The steerable nose leg of an unmanned aircraft is held by this frame. Dimensions in mm; y left, z up from the ground under the main wheels, with the booms level.

- Shell at the frame's front face: outside half width 183 at z 550, belly 400, crown 773, wall 2.5. Sides lean in 3°, chine radius 25, deck exponent 2.9. Seam strips 30 x 1 lie inside it at z 550.
- Two bearing blocks on the front face, each on two M6 screws at y ±23: z 443 and z 531.
- The wheel's drag pushes the lower block aft with 1.3 kN and pulls the upper forward with 1.0 kN. Its weight pushes the lower block up with 0.7 kN, 30 ahead of the frame's face.
- Steering servo on the front face: four M4 at y -142 and -92, z 480.8 and 526.8.
- A 6 mm battery shelf, underside z 445, enters from the front with 40 mm tabs at y ±55.
- Battery and antenna cables pass near y 125, z 480 to 535; the servo's lead at y -130, z 600.

Yearly need: 20.

The leg tries to bend this frame out of its plane, pushing at one block and pulling at the other. That asks for thickness, so I use 12 mm birch plywood. It is laser-cut, and bonds to the shell all round.

Bearing blocks get 6.6 mm holes and the servo 4.5 mm holes, all drilled straight through so that the screws enter from behind.

The shelf's tabs are glued into the plate close beside the lower block, where the push is greatest. The push is aft, off the tabs, so only that glue ties the plate to the shelf: on the tabs' undersides alone, 2 x 40 x 12 mm, the whole 1.3 kN makes 1.4 MPa, which epoxy in birch plywood carries. The slots are 9 mm high for a 6 mm tab, because the laser's cut tapers in thick wood; the tab rests on the lower edge.

Cables pass through a 60 x 90 mm opening on the left, and the servo's lead through a 16 mm hole on the right. A 200 x 120 mm opening above the leg takes out weight where no load enters. The rim steps in to clear the seam strips.

CAD program (FreeCAD, mm):

```python
"""Gear bulkhead, lying on its rear face: the brief's y runs along X here, its z along Y, and forward is Z."""

import math
import FreeCAD as App
import Part
from FreeCAD import Vector

Y = Vector(0, 1, 0)
GLUE = 0.1
CLEAR = {3: 3.4, 4: 4.5, 5: 5.5, 6: 6.6, 8: 9, 12: 13.5}  # clearance holes
PLY = 6
THICK_PLY = 12
PLATE = 3
FUSELAGE = [(-595, 105, 529, 880, 3.4), (-460, 150, 466, 893, 3.4), (-340, 182, 411, 901, 3.4), (-280, 190, 400, 903, 3.4),
            (100, 190, 400, 908, 3.4), (400, 190, 400, 905, 3.4), (600, 190, 400, 890, 3.3), (800, 190, 400, 852, 3.2),
            (900, 190, 400, 826, 3.1), (1100, 183, 400, 772, 2.9), (1250, 172, 404, 732, 2.8), (1400, 152, 415, 686, 2.6),
            (1550, 121, 432, 632, 2.4), (1660, 90, 450, 588, 2.2)]
PARTING_Z = 550
CHINE_R = 25
DRAFT = 3
SHELL = 2.5
SEAM_STRIP = (30, 1)
BULKHEADS = {"aft": (-262, PLY), "tank": (460, PLY), "gear": (1084, THICK_PLY), "nose": (1516, THICK_PLY)}  # rear face, thickness
SHELF_TABS = (-55, 55)
TAB = 40
NOSE_TRAY_Z = 445
STEERING_WAY = (-130, 600)  # y, z of the servo lead's hole
BALL_W = 10
SHORT_ROD = 135
SERVO_W = 28
SERVO_HOLES = [(x, z) for x in (-8, 42) for z in (-25, -71)]
NOSE_WHEEL = (1126, 147)
BLOCK_Z = (432, 520)
BLOCK_T = 22
BLOCK_SCREW_Y = 23
BUSH_LIP = 1.5
TILLER_Z = BLOCK_Z[1] + BLOCK_T + BUSH_LIP + 0.3


def sin(degrees):
    return math.sin(math.radians(degrees))


def cos(degrees):
    return math.cos(math.radians(degrees))


def tan(degrees):
    return math.tan(math.radians(degrees))


def steps(a, b, count):
    return [a + (b - a) * k / count for k in range(count + 1)]


def both(values):
    return sorted({way * v for v in values for way in (1, -1)})


def solve(rising, low, high):
    """Where a rising function passes zero."""
    for _ in range(50):
        middle = (low + high) / 2
        low, high = (middle, high) if rising(middle) < 0 else (low, middle)
    return low


def station(x):
    """Half width, belly, crown and fullness at x, on curves through the rows that never overshoot them."""
    k = min(max(sum(row[0] <= x for row in FUSELAGE) - 1, 0), len(FUSELAGE) - 2)
    a, b = FUSELAGE[k], FUSELAGE[k + 1]
    h, t = b[0] - a[0], (x - a[0]) / (b[0] - a[0])

    def slope(i, c):
        p, q = ((FUSELAGE[j + 1][c] - FUSELAGE[j][c]) / (FUSELAGE[j + 1][0] - FUSELAGE[j][0]) for j in (max(i - 1, 0), min(i, len(FUSELAGE) - 2)))
        return 2 * p * q / (p + q) if p * q > 0 else 0

    return [(1 + 2 * t) * (1 - t) ** 2 * a[c] + t * (1 - t) ** 2 * h * slope(k, c) + t * t * (3 - 2 * t) * b[c] + t * t * (t - 1) * h * slope(k + 1, c) for c in range(1, 5)]


def deck_point(x, turn):
    """On the upper half; turn runs from 0 at the left rim over the crown to 180."""
    half, _, crown, n = station(x)
    r = (abs(cos(turn)) ** n + abs(sin(turn)) ** n) ** (-1 / n)
    rise = (crown - PARTING_Z) * r * sin(turn)
    return Vector(x, (half - rise * tan(DRAFT)) * r * cos(turn), PARTING_Z + rise)


def deck_normal(x, turn):
    normal = (deck_point(x, turn + 0.05) - deck_point(x, turn - 0.05)).cross(deck_point(x + 0.5, turn) - deck_point(x - 0.5, turn))
    normal.normalize()
    return normal


def deck_inside(x, turn, inset):
    """The point of the section at x that lies inset under the surface."""
    n = deck_normal(x, turn)
    return deck_point(x, turn) - Vector(0, n.y, n.z) * (inset / (1 - n.x ** 2))


def deck_turn(x, z):
    return solve(lambda turn: deck_point(x, turn).z - z, 0, 90)


def tub_corners(x, inset):
    """Left rim, and start, middle and end of the chine's arc."""
    (half, belly, *_), ahead, behind = station(x), station(x + 0.5), station(x - 0.5)
    side, floor = (inset * math.hypot(1, round(ahead[c] - behind[c], 2)) for c in (0, 1))
    r = min(CHINE_R, 0.7 * (PARTING_Z - belly)) - (side + floor) / 2
    z = belly + floor + r
    y = half - side - (PARTING_Z - z) * tan(DRAFT) - r / cos(DRAFT)
    return [Vector(x, half - side, PARTING_Z), *(Vector(x, y + r * cos(a), z - r * sin(a)) for a in (DRAFT, 45 + DRAFT / 2, 90))]


def flipped(p):
    return Vector(p.x, -p.y, p.z)


def flat(points):
    """Points of a section laid flat: y across and z up."""
    return [Vector(p.y, p.z, 0) for p in points]


def deck_edges(x, inset):
    rim = tub_corners(x, inset)[0]
    points = [rim, *(deck_inside(x, turn, inset) for turn in steps(0, 180, 24)[1:-1]), flipped(rim)]
    curve = Part.BSplineCurve()
    curve.interpolate(Points=flat(points), Parameters=[float(k) for k in range(25)])
    return [curve.toShape()]


def tub_edges(x, inset):
    corners = tub_corners(x, inset)
    left = flat(corners)
    right = flat([flipped(p) for p in corners])
    return [Part.makeLine(left[0], left[1]), Part.Arc(*left[1:]).toShape(), Part.makeLine(left[3], right[3]),
            Part.Arc(*right[:0:-1]).toShape(), Part.makeLine(right[1], right[0])]


def hull_section(x, inset):
    """The whole section, laid flat: y across and z up."""
    return Part.Face(Part.Wire(deck_edges(x, inset) + tub_edges(x, inset)))


def cutter(width, height, y, z):
    """A block right through the plate, from its low corner."""
    return Part.makeBox(width, height, THICK_PLY + 2, Vector(y, z, -1))


def rounded_cutter(width, height, r, y, z):
    """A block with round corners right through the plate, about its centre."""
    block = cutter(width, height, y - width / 2, z - height / 2)
    return block.makeFillet(r, [e for e in block.Edges if e.BoundBox.ZLength > 1])


def drilled(holes):
    """Cutters for through holes given as y, z and diameter."""
    return [Part.makeCylinder(d / 2, THICK_PLY + 2, Vector(y, z, -1)) for y, z, d in holes]


def seam_relief(x):
    """What a frame leaves free to pass the seam strips."""
    half = SEAM_STRIP[0] / 2
    edge = deck_inside(x, deck_turn(x, PARTING_Z + half), SHELL + SEAM_STRIP[1] + 4 * GLUE).y
    return [cutter(20, 150, y - 10, PARTING_Z + half + 0.5 - 150) for y in both([edge + 10])]


def bulkhead(name):
    """A bulkhead's blank, with its outline where the hull is smallest over its thickness."""
    x, thickness = BULKHEADS[name]
    x += thickness * (x > 0)
    blank = hull_section(x, SHELL + (0.05 if name == "nose" else 1.5 * GLUE)).extrude(Vector(0, 0, thickness))
    return blank.cut(seam_relief(x))


def tab_slots(z, thickness=PLY):
    """A shelf's tabs lie on the slots' lower edges; in a thick plate the slots are higher, for the beam."""
    width = TAB + 2 * GLUE
    return [cutter(width, max(PLY + 2 * GLUE, 0.75 * thickness), y - width / 2, z - GLUE) for y in SHELF_TABS]


STEERING_SHAFT = Vector(sum(BULKHEADS["gear"]) + SERVO_W / 2, 0, TILLER_Z + PLATE + BALL_W / 2)
STEERING_SHAFT = STEERING_SHAFT - Y * math.sqrt(SHORT_ROD ** 2 - (NOSE_WHEEL[0] - STEERING_SHAFT.x) ** 2)
BLOCK_SCREWS = [(y, z + BLOCK_T / 2) for y in both([BLOCK_SCREW_Y]) for z in BLOCK_Z]
STEERING_SCREWS = [(STEERING_SHAFT.y + y, STEERING_SHAFT.z + z) for y, z in SERVO_HOLES]
GEAR_BULKHEAD_HOLES = [(y, z, CLEAR[d]) for d, places in ((6, BLOCK_SCREWS), (4, STEERING_SCREWS)) for y, z in places]

plate = bulkhead("gear")
plate = plate.cut(tab_slots(NOSE_TRAY_Z, THICK_PLY))
plate = plate.cut([rounded_cutter(200, 120, 45, 0, 660), rounded_cutter(60, 90, 25, 125, 510)])
plate = plate.cut(drilled([(*STEERING_WAY, 16)] + GEAR_BULKHEAD_HOLES))

result = plate
Part.show(result)
```
